Fine dust must not escape between a robot vacuum's bin and its snap-on cover, where suction reaches 1.5 kPa. Taking the middle line and the inside of the rear wall as zero, the bin's inner wall is 124.4 mm wide up to 71.4 mm, then steps in to 61.4 mm wide up to 90.9 mm; a rib under the cover, 3.2 mm deep, follows it 2.3 mm further in, and the gasket lives in that channel. The cover is pulled off now and then for cleaning, and 100,000 bins are made a year.

The channel between wall and rib is upright, so I let the foam seal sideways against the wall. The cover's snaps then don't have to press it down, and it stays tight if they have some play.

The ring is 3.1 mm wide in a 2.3 mm channel. Its inner edge clears the rib by 0.2 mm, so it slips on easily, and its outer edge stands 1 mm over the wall's line and is squeezed when the cover goes on. At 3 mm thick it stays within the rib's 3.2 mm depth, so the rib backs it over its whole height. Glue along the inner half of its top face holds it to the cover's underside, or it could stay behind in the bin when the cover is pulled off; the outer half stays free to be squeezed.

I cut it in one piece from foam sheet, with the bin's stepped outline. Strip laid round the channel would be cheaper in foam, but leaves a joint to leak and takes longer to fit by hand. Only dense, closed-cell foam will do, since air could pass through an open one.

The part in CadQuery (millimetres):

```python
"""Bin gasket. x = 0 is the middle line; the inside of the bin's rear wall is at y = -54.2."""

import cadquery as cq

THIN = 1.8  # inner walls
BIN_X, BIN_Y0, BIN_Y1, NOSE_X, NOSE_Y = 64, -56, 19, 32.5, 38.5


def bin_plan(by, height):
    corner = max(4 + by, 0.8)
    half = [
        (BIN_X + by, BIN_Y0 - by, corner),
        (BIN_X + by, BIN_Y1 + by, 8 + by),
        (NOSE_X + by, BIN_Y1 + by, 5 - by),
        (NOSE_X + by, NOSE_Y + by, corner),
    ]
    points = [(x, y) for x, y, _ in half] + [(-x, y) for x, y, _ in reversed(half)]
    body = cq.Workplane("XY").polyline(points).close().extrude(height)
    for x, y, radius in half:
        body = (
            body.edges("|Z")
            .filter(lambda e: abs(abs(e.Center().x) - x) < 0.01 and abs(e.Center().y - y) < 0.01)
            .fillet(radius)
        )
    return body


thickness = 3
outer = bin_plan(-THIN + 1, thickness)
inner = bin_plan(-THIN - 2.1, thickness)

result = outer.cut(inner)
```
